- Must hold the pieces if a centrifuge rotor bursts at 14,000 rpm. The loaded rotor stores an estimated 7.4 kJ.
- Datum: rotor's axis and the top of the shelf below; x right, mm.
- Rotor: Ø199, from 40 to 88 above the shelf.
- Inside stands the foamed chamber, Ø251.4. It is in place first, and the guard is lowered over it.
- Two pipes in Ø18 foam sleeves leave the chamber rearward at x 27 and −39, centred 9.5 above the shelf.
- Chassis uprights flank it, with inner faces at x ±130. M4 screws come through them on the rotor's centre line, 18 and 78 above the shelf.
- The case's deck lies 100.5 above the shelf.
- Surroundings are cool and may be damp.
- 2,000 a year.

A burst throws pieces outward in every direction, so the guard is a closed ring. It has to stretch without snapping, which suits mild steel S235. A strip is cut, rolled to Ø260 outside and welded at one seam, then zinc-plated against damp.

The wall is 4 mm. The notches for the pipes cut through the lowest 20 mm, so only the 76 mm above them count as a closed ring. Stretched evenly by 20%, this would take π x 256 x 76 x 4 mm³ x 235 MPa x 0.2 = 11.5 kJ, about one and a half times what the rotor stores. At 2 mm it would take 5.8 kJ, which is not enough. Pieces strike locally, so a burst test must confirm it.

At 96 mm high, the ring reaches 40 mm below the rotor and 8 mm above it. Two notches, 24 wide and 20 high, are open at the bottom so that the ring drops over the pipes; they end 20 mm below the rotor. The screw holes are tapped in the wall, 4 / 0.7 = 5.7 turns, since the foam is only 0.3 mm away and leaves no room for nuts.

CAD program (build123d, mm):

```python
"""Guard. The origin is on the rotor's axis, 112 below the top of the shelf; y points to the rear."""

from math import asin, degrees
from build123d import *

PLATE = 2
CHEEK_X, SHELF = 130, 112
CHEEK_OUT = CHEEK_X + PLATE
GUARD_SCREWS = (130, 190)
GUARD_T, GUARD_H, GUARD_NOTCH = 4, 96, (24, 20)
COIL_IN = 27
COIL_OUT = -39
GUARD_NOTCHES = [asin(x / (CHEEK_X - GUARD_T / 2)) for x in (COIL_IN, COIL_OUT)]  # radians from the back


def outline(points):
    """A face through the points; a third number rounds that corner."""
    face = Face(Wire.make_polygon([p[:2] for p in points]))
    for p in points:
        if len(p) > 2:
            face = face.fillet_2d(p[2], [face.vertices().sort_by_distance(p[:2])[0]])
    return face if face.normal_at().Z > 0 else -face


def turned(profile, mode=Mode.ADD):
    return revolve(Plane.XZ * (profile if isinstance(profile, Face) else outline(profile)), Axis.Z, mode=mode)


def holes(plane, points, d, depth, taper=0):
    """Round holes from the plane, against its normal."""
    with BuildSketch(plane) as s, Locations(*points):
        Circle(d / 2)
    extrude(s.sketch, -depth, taper=taper, mode=Mode.SUBTRACT)


def side(x):
    return Plane.YZ.offset(x)


with BuildPart() as p:
    turned([(CHEEK_X - GUARD_T, SHELF), (CHEEK_X, SHELF), (CHEEK_X, SHELF + GUARD_H), (CHEEK_X - GUARD_T, SHELF + GUARD_H)])
    holes(side(CHEEK_OUT), [(0, z) for z in GUARD_SCREWS], 4, 2 * CHEEK_OUT)
    arc = degrees(GUARD_NOTCH[0] / (CHEEK_X - GUARD_T / 2))
    for angle in GUARD_NOTCHES:  # for the two pipes in their sleeves
        with BuildSketch(Plane.XZ.rotated((0, 0, 90 - degrees(angle) - arc / 2))), Locations((CHEEK_X, SHELF)):
            Rectangle(3 * GUARD_T, 2 * GUARD_NOTCH[1])
        revolve(axis=Axis.Z, revolution_arc=arc, mode=Mode.SUBTRACT)

result = p.part
```
